- This nut receives the M6 stud of a cam lever that locks a sliding pelvis bar. It stays still while the bar travels 70 mm past it.
- The bar has a 31 mm bore. The stud enters radially through a 6.1 mm slot in the bore's floor.
- At one end of travel the bar's open end lies only 7 mm from the stud's axis.
- Cables 7 and 3 mm thick run through the same bore. Keep everything above a plane 7 mm below the bore's axis free for them.
- The lever pulls 4 kN and is worked for each new patient.
- The nut must not turn when the stud is screwed in to adjust the lever, and nobody can reach it with a spanner.
- 120 a year.

A nut that can't be held must find its grip in the bore, so its underside is an arc of 15.49 mm radius that lies in the bore and can't turn about the stud.

The body is 22 mm long, 22 mm wide and 7 mm high. Its flat top lies 8.5 mm below the bore's axis, clear of the cable space. The M6 thread runs through the full height.

At the end of travel the nut overhangs the bar by 4 mm, so 18 mm still bears. Less the slot, that is (22 - 6.1) × 18 = 286 mm², and 4 kN gives 14 MPa on the bar.

I choose 304 stainless because the short thread is loaded again for every patient. The arc is milled on the end of a flat bar, and the hole is drilled and tapped in a jig.

The model, in FreeCAD:

```python
"""Width nut."""

import FreeCAD as App
import Part
from FreeCAD import Vector

SLIDE_BORE = 31
WIDTH_NUT = (22, 7)
DOWN = Vector(0, 0, -1)


def make_width_nut():
    """A segment that lies in the slide's bore; z = 0 is the bore's axis."""
    length, height = WIDTH_NUT
    top = height - SLIDE_BORE / 2
    nut = Part.makeCylinder(SLIDE_BORE / 2 - 0.01, length, Vector(-length / 2, 0, 0), Vector(1, 0, 0))
    nut = nut.common(Part.makeBox(length, 22, top + SLIDE_BORE, Vector(-length / 2, -11, -SLIDE_BORE)))
    return nut.cut(Part.makeCylinder(6 / 2, height, Vector(0, 0, top), DOWN))


result = make_width_nut()
Part.show(result)
```
